Behind the loudspeaker of a drone, an amplifier must be kept from rain and fingers. It sits on the rear face of an oval plate, 155 x 87 mm, which is the datum. Its board covers 52 x 50 mm about the middle, and a block of 44 x 28 mm on it reaches 15 mm back. Screws of 2.9 x 19 mm pass through the plate at 12 mm to each side and 32 mm above and below the middle, and need 8 mm for the plate and this part together under their heads. One 4 mm cable leaves through a grommet made for a 10 mm hole in a 3 mm wall. The outside is in view and matches a red horn. Yearly need: 100.

The cover is a shallow oval cap. With 100 a year and deep screw wells it is sintered in PA12, then painted red.

At the plate it measures 150 x 82 mm, 2.5 mm inside the plate's edge, and it narrows slightly over its 21 mm depth. The back is 3 mm thick, as the grommet needs, which leaves 18 mm inside: 3 mm behind the amplifier.

Four posts, 9 mm across, stand on the plate round the screws and miss the board by 2.5 mm. The heads sink in 6.2 mm wells to 3 mm from the plate; with the plate's 5 mm that makes the 8 mm under the heads.

The cable's hole lies 14 mm to one side and 19 mm below the middle, so the cable passes under the amplifier's block. The joint to the plate has no gasket, so its tightness in rain is to be tested.

The model, in CadQuery:

```python
"""Horn cover. The plate's rear face lies at y = 47, and the cover reaches back from it toward +y; z points up from the plate's middle."""

import cadquery as cq

CLEAR = 3.4  # clearance holes, ISO 273 medium
PLATE_T = 3
HEAD_D, LEAD_D = 6.2, 10
HORN_WALL, BOSS_D = 2.5, 7
HORN_SCREWS = (12, 32)
COVER_END, COVER_SIZE, COVER_LEAD = 68, (138, 70), (14, -19)


def four(x, y):
    return [(x, y), (-x, y), (-x, -y), (x, -y)]


def section(y):
    return cq.Workplane("XZ", origin=(0, y, 0))


start, width, height = 47, 150, 82
screws, wall = four(*HORN_SCREWS), 2 * HORN_WALL
depth = COVER_END - start
inner_depth = depth - PLATE_T

cavity = (
    section(start)
    .slot2D(width - wall, height - wall)
    .workplane(offset=-inner_depth)
    .slot2D(*COVER_SIZE)
    .loft()
)
bosses = section(start).pushPoints(screws).circle(BOSS_D / 2 + 1).extrude(-inner_depth)
head_holes = section(start + 3).pushPoints(screws).circle(HEAD_D / 2).extrude(-(depth - 3))
screw_holes = section(start).pushPoints(screws).circle(CLEAR / 2).extrude(-depth)
lead_hole = section(start).center(*COVER_LEAD).circle(LEAD_D / 2).extrude(-depth)

result = (
    section(start)
    .slot2D(width, height)
    .workplane(offset=-depth)
    .slot2D(COVER_SIZE[0] + 8, COVER_SIZE[1] + 8)
    .loft()
    .faces(">Y")
    .edges()
    .fillet(6)
    .cut(cavity)
    .union(bosses)
    .cut(head_holes)
    .cut(screw_holes)
    .cut(lead_hole)
)
```
